Two 3 mm laminate plates hold a drone's wheel between them, with their inner faces 50 mm apart. They are screwed to the frame at one end and to a bracket along the top, so the far corner needs something to keep the distance. Both plates have a 3.4 mm hole there, 45.8 mm from the axle, and the wheel between them is 80 mm across. A spring washer in the bearings pushes the plates apart with 40 N all the time, and side knocks push them together. There are two such places on each craft, 60 a year.

The piece has to pull as well as push, so a loose sleeve will not do unless a long bolt runs through it. I make it a turned aluminium rod with a thread in each end. Each plate then has its own short screw and can come off alone.

- **Length:** 50 mm, the distance between the plates.
- **Diameter:** 8 mm, which leaves 45.8 - 40 - 4 = 1.8 mm to the wheel. A 12 mm rod would touch it.
- **Threads:** M3, 8 mm deep. A screw 8 mm long passes the 3 mm plate and holds in 5 mm of thread, ample for 40 N.

The part in build123d (millimetres):

```python
"""Cheek spacer."""

import math
from build123d import *

PITCH = {2: 0.4, 2.5: 0.45, 3: 0.5, 4: 0.7, 5: 0.8, 6: 1}
TOWER_HALF = 25
SPACER_D = 8


def turned(profile):
    """A solid of revolution about z from points (r, z)."""
    with BuildPart() as part:
        with BuildSketch(Plane.XZ):
            Polygon(*profile, align=None)
        revolve(axis=Axis.Z)
    return part.part


def tapped(d, depth):
    """A blind tapped hole, down from z = 0, with the drill's run-on and point."""
    core, end = (d - PITCH[d]) / 2, depth + 4 * PITCH[d]
    return turned([(0, 0), (d / 2, 0), (d / 2, -depth), (core, -depth), (core, -end), (0, -end - core * math.tan(math.radians(20)))])


FLIP = Rot(180, 0, 0)
length = 2 * TOWER_HALF

with BuildPart() as part:
    Cylinder(SPACER_D / 2, length)
    with Locations(Pos(0, 0, length / 2), Pos(0, 0, -length / 2) * FLIP):
        add(tapped(3, 8), mode=Mode.SUBTRACT)

result = part.part
```
